A transformer's moulded bobbin sits in its ferrite core with 0.6 mm of vertical play, and would rattle and buzz. It needs tying to the upper core half only, because the bobbin grows more in heat than the core. This tie is at the upper left front, one of three.

Datum: coil axis, board face and the core's front face. The yoke's front face is flat from 42.2 to 49.2 mm up and reaches x = -21.5. A rib of the bobbin runs along it, about 0.4 mm off the face and 1.4 mm thick, ending at x = -15.7 with its top at 46.4 mm. A sloping brim joins its front below 44.8 mm.

A 10 g shock on the 98 g core gives about 3 N a tie. 100,000 a year.

The tie has to bridge ferrite and moulding with an uneven gap between them, so I use a dab of epoxy paste that takes its shape from both and cures in place.

It is centred on the rib's end, at x = -15.6 and 45.2 mm up. Half of it sits on open yoke; the rest runs into the 0.4 mm gap behind the rib and up against its end and brim. That keys it to the bobbin as well as bonding it.

The oval is 4.4 mm wide and 5.4 mm high, so its lower edge is at 42.5 mm and it touches the upper core half alone. On the ferrite it covers 18.7 mm². Behind the rib it grips only about 7 mm² of the bobbin, and 3 N over that is still only 0.4 MPa. It stands 1.9 mm proud, just over the rib's front face.

CAD program (FreeCAD, mm):

```python
"""Left rib epoxy.

The origin is the dab's centre on the core's front face, with y up and z pointing out of the face.
RIB_DAB_Z and COIL_Z are heights over the pin tips, which lie 7 mm below the board face.
"""

import math

import FreeCAD as App
import Part
from FreeCAD import Vector

CORE_T = 15
SEAT_D = 31.8  # the seats are the flanges inside the core's window
WIND_W, UPPER_FLANGE = 29, 1.5
FLANGE_D, FLANGE_Y = 35.2, 31.2
CHANNEL = 7.8  # from the axis to the ribs and rails that flank the yokes
RIB_T, RIB_H, BRIM_ROOT, BRIM_EDGE = 1.5, 6, 4.4, 2.4
RAIL_H = 5.2
DRAFT = 1
PIN_OUT = 13.2
RIB_DAB = (4.4, 5.4, 1.9)
RIB_DAB_X = 15.6
RIB_DAB_Z = 52.2
COIL_Z = PIN_OUT + RAIL_H


def make_rib():
    """The left half of the bobbin's front rib, with its brim and the edge of the seat."""
    lean = math.tan(math.radians(DRAFT))
    # Section from the rib's top over the sloping brim, as (y, height above the winding)
    outside = [(-CHANNEL - RIB_H * lean, RIB_H), (-CHANNEL - RIB_T + RIB_H * lean, RIB_H),
               (-CHANNEL - RIB_T, BRIM_ROOT), (-FLANGE_Y / 2, BRIM_EDGE), (-FLANGE_Y / 2, 0)]

    def sector(diameter, inside):
        points = [Vector(-FLANGE_D, y, WIND_W + h) for y, h in inside + outside]
        section = Part.Face(Part.makePolygon(points + points[:1]))
        cone = Part.makeCone(diameter / 2, diameter / 2 - RIB_H * lean, RIB_H, Vector(0, 0, WIND_W))
        return section.extrude(Vector(FLANGE_D, 0, 0)).common(cone)

    rib = sector(FLANGE_D, [(-CHANNEL, 0)])
    seat = sector(SEAT_D, [(-CHANNEL, 0), (-CHANNEL, UPPER_FLANGE)])
    return rib.fuse(seat).removeSplitter()


def on_face(x, z):
    """A place on the core's front face, z pointing out of it."""
    return App.Placement(Vector(x, -CORE_T / 2, z), App.Rotation(Vector(1, 0, 0), 90))


wide, high, proud = RIB_DAB
place = on_face(-RIB_DAB_X, RIB_DAB_Z)

# Half an ellipse, revolved about its long axis
ellipse = Part.Ellipse(Vector(0, high / 2, 0), Vector(0, 0, -wide / 2), Vector(0, 0, 0))
arc = Part.ArcOfEllipse(ellipse, 0, math.pi).toShape()
axis = Part.makeLine(Vector(0, -high / 2, 0), Vector(0, high / 2, 0))
drop = Part.Face(Part.Wire([arc, axis])).revolve(Vector(0, 0, 0), Vector(0, 1, 0), 360)
drop = drop.common(Part.makeBox(2 * wide, 2 * high, proud, Vector(-wide, -high, 0)))  # a level crown

coil = App.Placement(Vector(0, 0, COIL_Z), App.Rotation())
rib = make_rib().transformed((place.inverse() * coil).toMatrix())

result = drop.cut(rib)
Part.show(result)
```
